- Guides and carries one side of a drone's battery, which slides in lengthwise by hand and is then strapped down.
- Battery: 250 mm long, 176 mm wide, 8 kg, with rounded upright corners.
- It stands on a flat metal tray. Datum: the tray's centre, x along the battery.
- Tray holes for this piece: M4, at x = -90, 0 and 90, 98.5 mm from the centre line.
- In the way: two screw heads on the tray at x = ±95, 78 mm from the centre line, 7.6 mm across and 2.2 mm high. The battery mustn't touch them.
- Load: 8 kg at 28.7 m/s², shared by two sides, is 115 N each.
- Rain, and frequent changes of battery.
- 100 a year.

A battery that is changed after every flight needs a surface that won't scratch its case, and an easy start. I print the rail in PETG, flat on its underside. It is tough, unhurt by rain, and the shape needs no supports.

A ledge 16 mm wide lifts the battery 5 mm off the tray, over the two screw heads. Holes of 8.4 mm let the rail sit down round those heads. With 115 N spread over more than 200 mm of ledge, the pressure is slight.

A wall 5 mm thick and 16 mm high guides the side. Its face lies 88.5 mm from the centre line, so the pack has 0.5 mm of play a side. Over the last 12 mm at each end the ledge ramps down to 0.8 mm and the wall opens by 3 mm. The battery finds its way in, and either end can face the opening.

The foot outside the wall is 4 mm thick and takes three M4 screws, clear of the battery.

The model, in FreeCAD:

```python
"""Battery rail. The battery slides in on its ledge and along its wall; both run out in a ramp at each end. y = 0 is the wall's face."""

import FreeCAD as App
import Part
from FreeCAD import Vector

CLEAR = {3: 3.4, 4: 4.5, 5: 5.5}
BATTERY = (250, 176, 125)
GUIDE_L, GUIDE_H, GUIDE_T, GUIDE_LEDGE, GUIDE_WALL, GUIDE_FOOT, GUIDE_FOOT_T, GUIDE_FLARE = 240, 16, 5, 16, 5, 15, 4, 12  # the battery's rails
GUIDE_Y, GUIDE_HOLES = BATTERY[1] / 2 + 0.5, [(x, 10) for x in (-90, 0, 90)]
RAIL_Y = 78
BOX_HOLES = [(x, y) for x in (-95, 95) for y in (-RAIL_Y, RAIL_Y)]


def outline(points):
    """A closed polygon."""
    return Part.Face(Part.makePolygon(points + points[:1]))


end, straight = GUIDE_L / 2, GUIDE_L / 2 - GUIDE_FLARE
ledge = outline([Vector(x, -GUIDE_LEDGE, z) for x, z in [(-end, 0), (end, 0), (end, 0.8), (straight, GUIDE_T), (-straight, GUIDE_T), (-end, 0.8)]])
wall = outline([Vector(x, y, 0) for x, y in [(-end, GUIDE_WALL), (-end, 3), (-straight, 0), (straight, 0), (end, 3), (end, GUIDE_WALL)]])
foot = Part.makeBox(GUIDE_L, GUIDE_FOOT - GUIDE_WALL, GUIDE_FOOT_T, Vector(-end, GUIDE_WALL, 0))

rail = ledge.extrude(Vector(0, GUIDE_LEDGE + GUIDE_WALL, 0))
rail = rail.fuse(wall.extrude(Vector(0, 0, GUIDE_H))).removeSplitter()
rail = rail.fuse(foot).removeSplitter()

holes = [Part.makeCylinder(CLEAR[4] / 2, GUIDE_H + 2, Vector(x, y, -1)) for x, y in GUIDE_HOLES]
holes += [Part.makeCylinder(4.2, GUIDE_H + 2, Vector(x, y - GUIDE_Y, -1)) for x, y in BOX_HOLES if y > 0]

result = rail.cut(holes).removeSplitter()
Part.show(result)
```
